Four of these beams form the square foot of a robot pedestal and carry it on a concrete floor. A 1,000 mm square plate, 30 mm thick, lies on them with its underside 200 mm above the floor; the frame's outside is flush with the plate's edges, and each beam meets its neighbours at right angles. M20 floor anchors pass down through plate and beam, 300 mm to either side of the beam's middle and 50 mm in from the outer edge, with their nuts on the plate. In the hardest stop the arm pushes sideways with 14.5 kN at 3.4 m above the floor, which puts up to 19 kN on one anchor. The floor is swept wet now and then. 1,200 are needed a year.

The beam has to stand 200 mm high, pass two anchors and carry their pull to the floor without crushing. A hollow section does this with two upright walls. I take 200 x 100 mm box section in S235 with a 10 mm wall. At 100 mm wide the anchors run down its middle, so each nut's load spreads through the plate into both side walls. The 19 kN is small for them; the thick wall is there for stiffness and welding.

It is sawn from stock length, which needs no tooling. Both ends are mitred at 45 degrees, so four equal beams close into a frame with no open tube ends to collect dust and water. The long side measures 1,000 mm, like the plate.

Two 22 mm holes go through top and bottom walls at 300 mm from the middle. They leave an M20 anchor 2 mm of room for holes drilled slightly off in concrete.

CAD program (CadQuery, mm):

```python
"""Plinth beam."""

import cadquery as cq

CLEAR = {3: 3.4, 4: 4.5, 5: 5.5, 6: 6.6, 8: 9, 10: 11, 12: 13.5, 16: 17.5, 20: 22}  # ISO 273
PLINTH, PLINTH_BEAM = 1000, (100, 200, 10)
FOOT_HOLE = (450, 300)

wide, high, wall = PLINTH_BEAM
bore = (
    cq.Workplane("XY")
    .box(PLINTH, wide - 2 * wall, high - 2 * wall)
    .edges("|X")
    .fillet(wall / 2)
)
mitres = (
    cq.Workplane("XY")
    .polyline([
        (-PLINTH / 2, -wide / 2),
        (PLINTH / 2, -wide / 2),
        (PLINTH / 2 - wide, wide / 2),
        (-PLINTH / 2 + wide, wide / 2),
    ])
    .close()
    .extrude(high, both=True)
)
tube = (
    cq.Workplane("XY")
    .box(PLINTH, wide, high)
    .edges("|X")
    .fillet(1.5 * wall)
    .cut(bore)
    .intersect(mitres)
    .faces(">Z")
    .workplane(origin=(0, 0, 0))
    .pushPoints([(-FOOT_HOLE[1], 0), (FOOT_HOLE[1], 0)])
    .hole(CLEAR[20])
)

result = tube
```
